A thin-walled vacuum chamber needs stiffening across its roof and floor. Outside, the chamber is 305 mm wide and 280 mm high with 14.5 mm corners; its walls are 2.5 mm of stainless 304. Two stiffeners lie across the roof and two across the floor, centred 44 and 174 mm behind the cabinet's front face. Pieces on the side walls will take over your section and join yours at the corners, so that each set forms a closed hoop.

Air presses on the walls with 0.101 MPa. The back wall starts at 290 mm, and no clear bay behind the first hoop may exceed 105 mm. Heater plates lie on the wall from 64 to 154 mm and from 194 to 284 mm; keep off them. The chamber's supports are welded to the floor stiffeners, 22 mm below the wall. Walls reach about 330 °C, under rock wool 70 mm thick.

With four per oven, we need 8,000 a year.

Each rib carries the air on a strip of wall 130 mm wide: 0.101 x 130 x 300 = 3.9 kN. I want depth for stiffness but little steel, so the rib is a channel of 1.5 mm sheet with its open side on the wall. Welded down, rib and wall form a closed box.

The channel is 28 mm wide. That leaves clear bays of 102 mm, where the wall sees 0.101 x 102² / (2 x 2.5²) = 84 MPa, and the heaters keep their places. It is 22 mm high, to meet the supports.

Pressure also bends the chamber's corners, so the ribs must pass moments on from wall to wall. The legs therefore follow the rounded corners and are mitred at 45°. The web runs on to 349 mm and covers the end of the side rib's web, which gives the weld a lap.

Cutting on the laser and two bends make the piece. It is 304 like the walls, so both grow alike when hot and weld without trouble.

The part in build123d (millimetres):

```python
"""Long rib, the way up it has on the roof. Origin: on the wall's outer face, under the rib's middle."""

from build123d import *

STRAP = 1.5
ROOM_W = 300
ROOM_R = 12
WALL = 2.5
SHELL_W = ROOM_W + 2 * WALL
SHELL_R = ROOM_R + WALL
RIB_W = 28
RIB_H = 22
CUT = Mode.SUBTRACT


def outline(*corners):
    """A face through corners (u, v) or (u, v, radius)."""
    with BuildSketch() as sketch:
        Polygon(*[c[:2] for c in corners], align=None)
        for u, v, radius in (c for c in corners if len(c) == 3):
            fillet(sketch.vertices().sort_by_distance((u, v, 0))[0], radius)
    return sketch.sketch


def folded(t, *points):
    """Section of bent sheet. The points follow one face, with the metal on their left; a third number is the inner radius, else t."""
    ways = [Vector(b[0] - a[0], b[1] - a[1]).normalized() for a, b in zip(points, points[1:])]
    near, far = [], []
    for point, a, b in zip(points, ways[:1] + ways, ways + ways[-1:]):
        across = Vector(-a.Y - b.Y, a.X + b.X) * (t / (1 + a.dot(b)))
        r, hand = point[2] if len(point) == 3 else t, a.cross(b).Z
        radii = ((), ()) if abs(hand) < 1e-9 else ((r + t,), (r,)) if hand > 0 else ((r,), (r + t,))
        near.append((point[0], point[1], *radii[0]))
        far.append((point[0] + across.X, point[1] + across.Y, *radii[1]))
    return outline(*near, *reversed(far))


def oblongs(w, h, r=0, places=((0, 0),)):
    with BuildSketch() as sketch:
        with Locations(*places):
            RectangleRounded(w, h, r) if r else Rectangle(w, h)
    return sketch.sketch


def extrude_x(sketch, x0, x1, mode=Mode.ADD):
    """The sketch lies in y, z."""
    extrude(Plane.YZ.offset(x0) * sketch, x1 - x0, dir=(1, 0, 0), mode=mode)


def extrude_y(sketch, y0, y1, mode=Mode.ADD):
    """The sketch lies in x, z."""
    extrude(Plane.XZ.offset(-y0) * sketch, y1 - y0, dir=(0, 1, 0), mode=mode)


def extrude_z(sketch, z0, z1, mode=Mode.ADD):
    """The sketch lies in x, y."""
    extrude(Plane.XY.offset(z0) * sketch, z1 - z0, dir=(0, 0, 1), mode=mode)


def channel(w, h, length, t):
    """Stands on its legs on z = 0 and runs along x."""
    with BuildPart() as part:
        extrude_x(folded(t, (w / 2, 0), (w / 2, h), (-w / 2, h), (-w / 2, 0)), -length / 2, length / 2)
    return part.part


wall = SHELL_W
lap = STRAP

half = wall / 2
with BuildPart() as part:
    with Locations((0, 0, -SHELL_R)):
        add(channel(RIB_W, RIB_H + SHELL_R, wall + 2 * (RIB_H - 2 * STRAP), STRAP))
    extrude_y(outline((half - SHELL_R, -SHELL_R), (half + RIB_H, RIB_H), (-half - RIB_H, RIB_H), (SHELL_R - half, -SHELL_R)), -RIB_W, RIB_W, Mode.INTERSECT)
    extrude_y(oblongs(wall, wall, SHELL_R, [(0, -half)]), -RIB_W, RIB_W, CUT)
    extrude_z(oblongs(wall + 2 * (RIB_H - STRAP + lap), RIB_W - 4 * STRAP), RIB_H - STRAP, RIB_H)

result = part.part
```
